- Job: closes the top of a control box and carries a small coating machine of about 5 kg.
- Datum: middle of the front edge; x to the right, y to the rear, in mm.
- Box: opening to cover 240 wide, 304 deep; M4 threads at x ±111, y 26 and 278.
- Machine base on top: M5 screws at x -62 and 54, y 52 and 103.
- Motor foot on top: M5 screws at x -67, y 155.7 and 229.7.
- Post, 25 diameter, at (0, 254), with hoses rising through a 22 bore. Its socket has three M4 screws on a 24 radius, the first to the rear.
- The post carries about 1 kg, 84.5 off its axis.
- Cable gland M12 x 1.5 at (-70, 259); M4 earth screw from below at (-30, 289).
- A spare tool stands upright at (-100, 254). It is whichever of two is not in use: one has a cupped 12 mm nose, the other a 10 mm nose with a point 7 long. Both are 18 across at the rear end.
- Adhesive may be spilt on it. 300 a year.

The deck is both lid and foundation, so I make it one flat plate of 6061 aluminium, milled from tooling plate used at its delivered thickness.

Ten millimetres gives the M5 screws a thread two diameters long, so no nuts are needed inside the closed box. The plate weighs 240 x 304 x 10 mm x 2.7 g/cm³, about 2 kg. The overhung kilogram on the post adds only 0.8 N m.

The four box screws have their heads sunk 4.4 mm, which leaves the top clear for wiping. The post stands in a 25.1 mm seat, 5 mm deep, and the 22 mm hose hole goes on through. The spare tool's hole is 18.3 mm wide but only 7 mm deep: 3 mm of metal stays below it, so spilt adhesive can't drip through. Its floor is milled flat, because the point of a drill this wide is 5.5 mm long and would come through. Either tool stands in it on its 18 mm rear end. A 12.3 mm hole for the nose would hold only the cupped tool: the other's point takes up all 7 mm, its 10 mm nose would get no hold, and it would topple. The earth screw's thread is blind, from below: if it went right through it would be open on top, and adhesive could creep past the screw into the box. It has a flat-bottomed hole 8.4 mm deep with 7 mm of thread, which leaves 1.6 mm of metal on top. The top edge has a 0.8 mm chamfer and the corners one of 2.5 mm.

The part in CadQuery (millimetres):

```python
"""Deck. The origin is under the middle of the plate, 152 behind the brief's datum, and z points up.

The places named below count y from the box's front, 46 ahead of the plate's front edge; the workplanes for the holes start there.
"""

from math import cos, radians, sin
import cadquery as cq

PITCH = {2: 0.4, 3: 0.5, 4: 0.7, 5: 0.8, 6: 1.0}
CLEARANCE = {3: 3.4, 4: 4.5, 5: 5.5, 6: 6.6}
COUNTERBORE = {3: (6, 3.2), 4: (7.5, 4.4), 5: (9.5, 5.5)}  # diameter, depth
LEAD_IN = 0.5
BOX_W = 240
BOX_D = 350
DECK_EARTH_AT = (-30, 335)
DECK_FRONT, DECK_T, DECK_CORNER, DECK_EDGE = 46, 10, 2.5, 0.8
DECK_D = BOX_D - DECK_FRONT
DECK_Y = (BOX_D + DECK_FRONT) / 2
DECK_SCREWS = [(x, y) for x in (-111, 111) for y in (DECK_FRONT + 26, BOX_D - 26)]
GLAND_AT = (-70, 305)
SPARE_AT, SPARE_SINK = (-100, 300), 7  # the spare tool stands in the deck, behind the motor
BASE_SCREWS = [(x, y) for x in (-62, 54) for y in (98, 149)]
AXIS_Y = 115
BELT_CENTRES = 132.5
BELT_FALL = 21
MOTOR_RUN = BELT_CENTRES * cos(radians(BELT_FALL))
MOTOR_Y = AXIS_Y + MOTOR_RUN
MOTOR_FOOT_X = -95
MOTOR_SLOTS = [(28, -37), (28, 37)]
CENTRE_D = 18  # the rear end of either spare tool
POST_AT = (0, 300)
POST_D = 25
POST_WALL = 1.5
POST_SINK = 5
POST_BORE = 25.1
HOSE_HOLE = POST_D - 2 * POST_WALL
SOCKET_SCREWS = [(24 * cos(radians(a)), 24 * sin(radians(a))) for a in (90, 210, 330)]

plate = (
    cq.Workplane("XY")
    .box(BOX_W, DECK_D, DECK_T, centered=(True, True, False))
    .edges("|Z")
    .chamfer(DECK_CORNER)
    .faces(">Z")
    .edges()
    .chamfer(DECK_EDGE)
)

part = (
    plate.faces(">Z")
    .workplane(origin=(0, -DECK_Y, DECK_T))
    .pushPoints(DECK_SCREWS)
    .cboreHole(CLEARANCE[4], *COUNTERBORE[4])
    .pushPoints(BASE_SCREWS + [(MOTOR_FOOT_X + x, MOTOR_Y + y) for x, y in MOTOR_SLOTS])
    .hole(5)
    .pushPoints([(POST_AT[0] + x, POST_AT[1] + y) for x, y in SOCKET_SCREWS])
    .hole(4)
    .pushPoints([GLAND_AT])
    .hole(12)
    .pushPoints([SPARE_AT])
    .hole(CENTRE_D + 0.3, SPARE_SINK)  # floor milled flat: a drill's point would come through
    # a bored seat with its lead-in
    .pushPoints([POST_AT])
    .cskHole(POST_BORE, POST_BORE + 2 * LEAD_IN, 90, POST_SINK)
    .pushPoints([POST_AT])
    .hole(HOSE_HOLE)
)

# blind and flat-bottomed: keeps adhesive out of the box
earth_at = (DECK_EARTH_AT[0], DECK_EARTH_AT[1] - DECK_Y, 0)
earth_thread = cq.Workplane("XY", origin=earth_at).circle(4 / 2).extrude(7)
earth_drill = cq.Workplane("XY", origin=earth_at).circle((4 - PITCH[4]) / 2).extrude(7 + 2 * PITCH[4])

result = part.cut(earth_thread).cut(earth_drill)
```
